- Job: joins a 6.3 mm rubber fuel gas hose to a regulator, gas tight and easy to undo.
- Datum: the mouth of the regulator's 45° sealing cone, 12 mm wide there and 8 mm at 4.8 mm depth. Distances run outward.
- A union nut pulls the part into the cone. Its inner floor is at 4.5 mm when tight, 2.5 mm thick, with a 9.5 mm hole; its thread is 15.3 mm inside.
- The hose slides on by hand and is clamped.
- Load: a sideways tug of 150 N, acting 40 mm from the datum.
- Acetylene up to 3.8 bar in a fault; under 70% copper; gas way 4 mm.
- 10,000 a year.

I turn it in one piece from C360 brass. A ball in a cone seals along one circle even if the two sit slightly askew, so the nose is a 5.5 mm radius ball. It touches the cone at about 10.2 mm diameter.

A 14 mm collar, 2.5 mm thick, takes the nut's pull and still passes through its thread. Behind it a 9.2 mm length fills the nut's hole.

The stem is 7.2 mm, a tight fit in a 6.3 mm hose, with a 4 mm bore. Two barbs slope toward the hose's end and drop steeply behind. The first that the hose meets is 7.6 mm, to start it, and the second 9.2 mm, to hold it.

The tug bends the stem most where it thins to 7.2 mm, 10 mm from the datum: 150 N × 30 mm / 33 mm³ = 136 MPa, well below the yield of drawn brass.

The model, in CadQuery:

```python
"""Hose barb. z runs outward along its axis, from 12.5 mm (NIPPLE_L) inward of the sealing cone's mouth."""

from math import asin, cos, radians, sin, tan
import cadquery as cq

MAIN_WAY = 4
NIPPLE_L = 12.5
CONE_MOUTH, CONE_ANGLE, NOSE_R, NOSE_TIP = 12, 45, 5.5, 3.5  # EN 560 cone and ball nose
CRUSH = 0.03  # the nut beds the ball nose into the cone along one circle, which seals metal on metal
UNION_AT = 4.5
UNION_L = 15
UNION_WALL = 2.5
BARB_END, BARB_D, BARB_COLLAR_D, BARB_COLLAR_T = 59, 7.2, 14, 2.5  # for 6.3 mm hose
BARBS = ((9.2, 36, 44), (7.6, 52.5, 59))  # crest diameter, crest, foot
CONE_APEX = NIPPLE_L - CONE_MOUTH / 2 / tan(radians(CONE_ANGLE / 2))
NOSE_Z = CONE_APEX + NOSE_R / sin(radians(CONE_ANGLE / 2)) - CRUSH
BARB_NOSE, BARB_SEAT = NOSE_Z - NOSE_TIP, UNION_AT + UNION_L - UNION_WALL

(d1, crest1, foot1), (d2, crest2, foot2) = BARBS
r, waist, neck = BARB_D / 2, 3.2, BARB_SEAT + UNION_WALL
bore, collar = MAIN_WAY / 2, BARB_COLLAR_D / 2
ball = asin(NOSE_TIP / NOSE_R)

barb = (
    cq.Workplane("XZ")
    .moveTo(bore, BARB_NOSE)
    .lineTo(NOSE_R * cos(ball), BARB_NOSE)
    .threePointArc((NOSE_R * cos(ball / 2), NOSE_Z - NOSE_R * sin(ball / 2)), (NOSE_R, NOSE_Z))
    .polyline(
        [
            (NOSE_R, BARB_SEAT - BARB_COLLAR_T), (collar, BARB_SEAT - BARB_COLLAR_T), (collar, BARB_SEAT),
            (d1 / 2, BARB_SEAT), (d1 / 2, neck), (r + 0.4, neck + 0.5), (r + 0.4, neck + 2.5), (r, neck + 3),
            (r, crest1 - 1.5), (d1 / 2, crest1 - 0.5), (d1 / 2, crest1), (waist, foot1),
            (waist, crest2 - 1.1), (d2 / 2, crest2 - 0.5), (d2 / 2, crest2), (waist - 0.2, foot2),
            (bore, BARB_END),
        ],
        includeCurrent=True,
    )
    .close()
    .revolve(360, (0, 0, 0), (0, 1, 0))
)

result = barb
```
